A robot arm's base needs a piece that lifts the arm clear of wet chips and passes up to 240 N·m of bending and twist down to a floor plate. Measured from its lower seat, it stands in a recess 124 mm across and 7 mm deep in a 170 mm disc, and at 42.5 mm it carries a flat ring of 158 mm outside diameter, which it must centre by that ring's 86 mm bore. Four M8 screws on a 106 mm circle, at 45° to the arm's axes, run right through it from the ring to the floor plate; 3,000 are needed a year, and weight matters because two people lift the whole robot.

The piece is round and has only through holes, so it is turned from thick 6061-T6 tube, drilled and anodised. A casting would need a tool and still have to be turned on both seats.

A spigot of 123.9 mm drops into the recess. The shoulder above it starts at 7.2 mm, so it clears the disc's rim by 0.2 mm and the load goes through the recess floor. On top, a collar 85.9 mm across and 3 mm high centres the ring.

The body is 156 mm across and steps down to 136 mm at 23.5 mm, which saves about 0.24 kg. That still leaves 10.5 mm of metal outside the 9 mm screw holes. The bore is 80 mm. Bending is no concern: 240 N·m on the 136/80 mm section gives about 1 MPa.

The model, in FreeCAD:

```python
"""Pedestal. z = 0 is the floor plate's underside, so the lower seat lies at z = 32.5."""

import math
import FreeCAD as App
import Part
from FreeCAD import Vector

MOUNT_Z = 32.5
CLEAR = {2: 2.2, 3: 3.4, 4: 4.5, 5: 5.5, 6: 6.6, 8: 9}
DISC_TOP = 39.5
PEDESTAL_R, PEDESTAL_STEP, PEDESTAL_NECK, PEDESTAL_TOP, STAND_BORE, STAND_PILOT = 78, 56, 68, 75, 40, 62
STAND_CIRCLE = 53
DOWN = Vector(0, 0, -1)


def polar(r, degrees, z=0):
    return Vector(r * math.cos(math.radians(degrees)), r * math.sin(math.radians(degrees)), z)


def half_section(*points):
    """The face of a round piece: corners (radius, z), or (radius, z, c) for a chamfer of c."""
    points = list(points)
    corners = []
    for before, here, after in zip(points[-1:] + points[:-1], points, points[1:] + points[:1]):
        at = Vector(here[0], 0, here[1])
        if len(here) > 2:
            corners += [at + (Vector(p[0], 0, p[1]) - at).normalize() * here[2] for p in (before, after)]
        else:
            corners.append(at)
    return Part.Face(Part.makePolygon(corners + corners[:1]))


STAND_ANGLES = (45, 135, 225, 315)


def stand_holes(top, bottom):
    # 1 mm beyond the part at both ends
    return [Part.makeCylinder(CLEAR[8] / 2, top - bottom + 2, polar(STAND_CIRCLE, a, top + 1), DOWN)
            for a in STAND_ANGLES]


def make_pedestal():
    lower = DISC_TOP + 0.2
    profile = half_section(
        (STAND_BORE, MOUNT_Z, 0.5),
        (STAND_PILOT - 0.05, MOUNT_Z, 0.7),
        (STAND_PILOT - 0.05, lower),
        (PEDESTAL_R, lower, 0.7),
        (PEDESTAL_R, PEDESTAL_STEP, 1),
        (PEDESTAL_NECK, PEDESTAL_STEP),
        (PEDESTAL_NECK, PEDESTAL_TOP, 0.4),
        (STAND_BORE + 2.95, PEDESTAL_TOP),
        (STAND_BORE + 2.95, PEDESTAL_TOP + 3, 0.5),
        (STAND_BORE, PEDESTAL_TOP + 3, 0.5),
    )
    pedestal = profile.revolve(Vector(0, 0, 0), Vector(0, 0, 1), 360)
    return pedestal.cut(stand_holes(PEDESTAL_TOP, MOUNT_Z))


result = make_pedestal()
Part.show(result)
```
